Hold a 104 g lithium pack down in the base of a children's robot, including when the robot falls off a desk: allow for 70 N upward, spread by a foam pad over 30 mm of the pack's width. The pack is 68 mm long, 38 mm wide and 19.5 mm high; taking the tops of two 6 mm posts as zero height, its top is at 9.5 mm and the foam, 2 mm thick when free, should be squeezed to 1.5 mm. The posts stand 28 mm to each side of the pack's centre line, at mid length, and take 2.9 mm screws; ribs beside the pack leave 38 mm of its length free there, and a gearbox hangs at 14.5 mm. One per robot, 60,000 a year.

A strap would do the job, but it has to set the foam's squeeze without adjustment, so I make a stiff bridge that bottoms on the posts. It is one ABS moulding, a 2 mm thick channel 26 mm wide. The underside of the crown is at 11 mm, which leaves the foam its 1.5 mm, and the top at 13 mm clears the gearbox by 1.5 mm.

Its legs stand at least 0.5 mm off the pack and flare slightly toward the feet, so the piece leaves the mould without slides. The feet reach 5 mm past the screws.

In the fall each leg carries 35 N. Treated as hinged at the legs, the crown sees 35 x (20.5 - 7.5) = 455 N mm on a section of 17 mm³, or 27 MPa, below what ABS yields at. The stiff corners, rounded 2.4 mm outside, lower that at mid-crown, but take up to 295 N mm themselves, or 17 MPa, with the tension on their inside. Left sharp there, they could raise the stress threefold, to some 50 MPa, past the 40 MPa or so at which ABS yields. The feet bend too, as their screws hold them 7.5 mm outside the middle of the legs: by up to 35 x 7.5 = 262 N mm, or 15 MPa, with the tension on top, where they meet the legs. Sharp corners there could make that 46 MPa. So the two inside corners under the crown and the two between the feet's tops and the legs have a 1 mm radius; that keeps the stress to about 26 MPa at the crown and 23 MPa at the feet, and still clears the pack and the screws' heads.

The part in CadQuery (millimetres):

```python
"""Battery clamp, drawn at its height in the robot: z = 0 is the table it stands on, and the posts' tops are at CLAMP_Z. The pack's length runs along x."""

import cadquery as cq

CLEAR = 3.2
FOAM_SET = 1.5
PACK = (68, 38, 19.5)
CRADLE_Z = 13
CLAMP_Z = 24.5
CLAMP_SCREW_Y = 28
CLAMP_W = 26
PACK_Z = CRADLE_Z + FOAM_SET


def both_sides(half):
    return [*half, *((-x, y) for x, y in reversed(half) if x)]


def clamp_section(inset):
    top, leg = PACK_Z + PACK[2] + FOAM_SET + 2 - inset, PACK[1] / 2 + 2.5 - inset
    return [(CLAMP_SCREW_Y + 5, CLAMP_Z + 2 - inset), (leg + 0.6, CLAMP_Z + 2 - inset), (leg, top)]


section = [*both_sides(clamp_section(0)), *both_sides(clamp_section(2))[::-1]]
bends = cq.selectors.BoxSelector(
    (-1, -CLAMP_SCREW_Y, CLAMP_Z + 1), (1, CLAMP_SCREW_Y, PACK_Z + PACK[2] + FOAM_SET + 1)
)

clamp = (
    cq.Workplane("YZ")
    .polyline(section)
    .close()
    .extrude(CLAMP_W, both=True)
    .edges("|X")
    .edges(bends)
    .fillet(1)  # on the feet's tops and under the crown, where a fall pulls the corners open
    .edges("|X")
    .edges(">Z")
    .fillet(2.4)
)

# The sides narrow toward the crown.
block = cq.Workplane("XY", origin=(0, 0, CLAMP_Z - 1)).rect(CLAMP_W, 80).extrude(26, taper=1)
clamp = clamp.intersect(block)

screws = (
    cq.Workplane("XY", origin=(0, 0, CLAMP_Z - 1))
    .pushPoints([(0, CLAMP_SCREW_Y), (0, -CLAMP_SCREW_Y)])
    .circle(CLEAR / 2)
    .extrude(4)
)

result = clamp.cut(screws)
```
